Each side wall of a bench robot's base has a service opening to the electrics. This part closes it; the same part must fit left and right.

- The opening is 380 x 88 mm with 8 mm corners. All positions are from its middle.
- M3 nuts sit in the wall at ±197 mm along and ±35 mm up.
- The wall is flat to 62 mm below the middle and 69 mm above it.
- Mains wiring lies behind, so the part takes an earth lead with an M4 ring tag on its inside.
- It comes off with a hand tool, and nothing loads it but a hand.
- 600 a year, indoors, in the housing's white.

A flat sheet is enough, since the wall around the opening supports it. It is 1.5 mm 5052-H32, laser cut and powder coated, with no bends.

At 408 x 116 mm it laps the opening by 14 mm all round. The nuts lie in the middle of the end laps, 7 mm from the sheet's edge. Four 3.4 mm holes take the screws.

The earth stud goes through a 4 mm hole at the exact middle. All holes are then symmetrical, so turning the part by 180 degrees makes it fit the other wall, with the stud still pointing inward. The paint is left off under the tag.

CAD program (CadQuery, mm):

```python
"""Side hatch."""

import cadquery as cq

CLEAR = {3: 3.4, 4: 4.5, 5: 5.5, 6: 6.6, 8: 9}
SHEET = 1.5


def grid(xs, ys):
    return [(x, y) for x in xs for y in ys]


def pair(half, middle=0):
    return (middle - half, middle + half)


HATCH_L = 408
HATCH_H = 116
HATCH_LAP = 14
HATCH_HOLES = grid(pair((HATCH_L - HATCH_LAP) / 2), pair(35))
STUD_HOLE = 4


hatch = (
    cq.Workplane("YZ")
    .rect(HATCH_L, HATCH_H)
    .extrude(SHEET)
    .edges("|X")
    .fillet(6)
)
hatch = hatch.cut(cq.Workplane("YZ").circle(STUD_HOLE / 2).extrude(SHEET))
hatch = hatch.cut(
    cq.Workplane("YZ").pushPoints(HATCH_HOLES).circle(CLEAR[3] / 2).extrude(SHEET)
)

result = hatch
```
